Two diagonally opposite corners of a warehouse robot's base need a white cover that hides the sensors and takes kicks. Positions are from the robot's centre and the floor. The end panel's face is at x 700 and stops at y 334. The side panel's face is at y 458 up to 255 mm, leans out to y 474 at 293 mm, and stops at x 529. The end panel starts at 103 mm and the side panel at 135 mm; both end at 337 mm. The bumper below reaches x 720 and y 485 with a 67 mm corner radius and should be hit first. A top cover begins at 339 mm. Behind the cover, a scanner reaches x 695 and y 478 between 98 and 142 mm, and a steel stay at 163 mm has its edges at x 714 and y 479. Two M5 spacers hang down to 323.3 mm at (612, 462) and (697, 384). Make 200 a year.

The cover turns a corner, follows a leaning side panel and needs lugs inside. Folded sheet cannot do that, and a vacuum-formed skin would need its lugs glued on. Injection moulding in ABS makes it in one piece, and for 200 a year an aluminium tool is enough.

The tool opens along the corner's diagonal. Both main walls then stand at about 45 degrees to the pull and need no draft; only the two lugs taper, by 0.55 degrees a side.

The outer faces lie at x 718 and y 483, 2 mm inside the bumper. The wall is 3 mm, which leaves 1 mm to the steel stay, so a kick at the stay's height bends the cover only that far before steel takes it. It also clears the scanner by 2 mm along the side and by 1.6 mm where the corner begins to round. Below the stay the wall hangs free for 58 mm, and a kick there can press it against the scanner; after one, check that the scanner still sits firm and true.

The cover runs from 103 to 337 mm high, and its edge towards the side panel slants. The lugs meet the spacers from below, with 5.5 mm holes drilled after moulding, so no screw shows.

The model, in build123d:

```python
"""Corner cover A."""

import math
from collections import defaultdict
from build123d import *

HEAVY = 12.7
PITCH = {3: 0.5, 4: 0.7, 5: 0.8, 6: 1, 8: 1.25, 10: 1.5, 12: 1.75}
CLEAR = {3: 3.4, 4: 4.5, 5: 5.5, 6: 6.6, 8: 9, 10: 11}
DOWN = (0, 0, -1)
STANDING = (Align.CENTER, Align.CENTER, Align.MIN)
LENGTH, WIDTH, CORNER_R = 1440, 970, 67
CHASSIS_TOP = 361
WALL_TOP = CHASSIS_TOP - HEAVY
PANEL_Y, PANEL_TOP_Y, PANEL_X, PANEL_END = 458, 474, 700, (529, 334)
PANEL_Z, SKIRT_Z, CORNER_Z, LEAN = 337, 135, 103, (255, 293)
CORNER_LUGS, CORNER_WALL, HANGER_H = [(612, 462), (697, 384)], 3, 25


def beside(path, gap):
    """The polyline that runs gap to the left of path."""
    points = [Vector(*p) for p in path]
    normals = [Vector(a.Y - b.Y, b.X - a.X).normalized() for a, b in zip(points, points[1:])]
    mitres = [normals[0], *((m + n) / (1 + m.dot(n)) for m, n in zip(normals, normals[1:])), normals[-1]]
    return [((p + m * gap).X, (p + m * gap).Y) for p, m in zip(points, mitres)]


def outline(points, mode=Mode.ADD):
    area = sum(a[0] * b[1] - a[1] * b[0] for a, b in zip(points, [*points[1:], points[0]]))
    Polygon(*(points if area > 0 else points[::-1]), align=None, mode=mode)


def hole(d, start, way, depth, tap=False, blind=False, sink=0):
    return dict(d=d, at=tuple(start), way=tuple(way), depth=depth, tap=tap, blind=blind, sink=sink)


def drill(listed):
    """Drilled, tapped and countersunk holes; a blind thread has its core drilled three pitches deeper."""
    alike = defaultdict(list)
    for h in listed:
        alike[h["d"], h["depth"], h["tap"], h["blind"], h["sink"]].append(Plane(origin=h["at"], z_dir=h["way"]))
    for (d, depth, tap, blind, sink), mouths in alike.items():
        with Locations(*mouths):
            Cylinder(d / 2, depth, align=STANDING, mode=Mode.SUBTRACT)
            if blind:
                core, end = (d - PITCH[d], depth + 3 * PITCH[d]) if tap else (d, depth)
                Cylinder(core / 2, end, align=STANDING, mode=Mode.SUBTRACT)
                with Locations((0, 0, end)):
                    Cone(core / 2, 0, 0.3 * core, align=STANDING, mode=Mode.SUBTRACT)
            if sink:
                Cone(sink / 2, d / 2, (sink - d) / 2, align=STANDING, mode=Mode.SUBTRACT)


CORNER_LEVELS = ((CORNER_Z, PANEL_Y), (LEAN[0], PANEL_Y), (LEAN[1], PANEL_TOP_Y), (PANEL_Z, PANEL_TOP_Y))
LUG_TOP = WALL_TOP - HANGER_H


def corner_section(z, panel_y, back=None):
    """The wall of a corner cover in plan, or with back all that lies between its outside and those points."""
    x, y = LENGTH / 2 - 2, WIDTH / 2 - 2
    path = [(PANEL_X, PANEL_END[1] + 1), (x, 372), (x, y), (600, y), (PANEL_END[0] + 1, panel_y)]
    inner = beside(path, CORNER_WALL)
    with BuildSketch(Plane.XY.offset(z)) as s:
        outline([*path, *(back or inner[::-1])])
        for point, r in [(path[2], CORNER_R - 2)] + [(inner[2], CORNER_R - 2 - CORNER_WALL)] * (not back):
            fillet(s.vertices().sort_by_distance((*point, 0))[0], r)
    return s.sketch


def corner_holes(side):
    return [hole(CLEAR[5], (x, side * y, LUG_TOP + 0.2), DOWN, CORNER_WALL + 0.4) for x, y in CORNER_LUGS]


def corner_lug(x, y):
    """Tapers along the mould's pull, the corner's diagonal"""
    with BuildPart() as p:
        for along in (-12, 50):
            grow = 2 * along * math.tan(math.radians(0.55))
            with BuildSketch(Plane(origin=(x, y, LUG_TOP - CORNER_WALL / 2), x_dir=(-1, 1, 0), z_dir=(1, 1, 0)).offset(along)):
                Rectangle(20 + grow, CORNER_WALL + grow)
        loft()
        extrude(corner_section(LUG_TOP - 10, PANEL_TOP_Y, [(PANEL_END[0], PANEL_END[1])]), amount=20, mode=Mode.INTERSECT)
    return p.part


side = 1
drilled = True

with BuildPart() as p:
    loft([corner_section(*level) for level in CORNER_LEVELS], ruled=True)
    with BuildSketch(Plane.XZ):
        outline([(520, CORNER_Z), (595, CORNER_Z), (535, SKIRT_Z), (520, SKIRT_Z)])
    extrude(amount=-WIDTH, mode=Mode.SUBTRACT)
    add([corner_lug(*lug) for lug in CORNER_LUGS])
    drill(corner_holes(1) * drilled)
    if side < 0:
        mirror(about=Plane.XZ, mode=Mode.REPLACE)

result = p.part
```
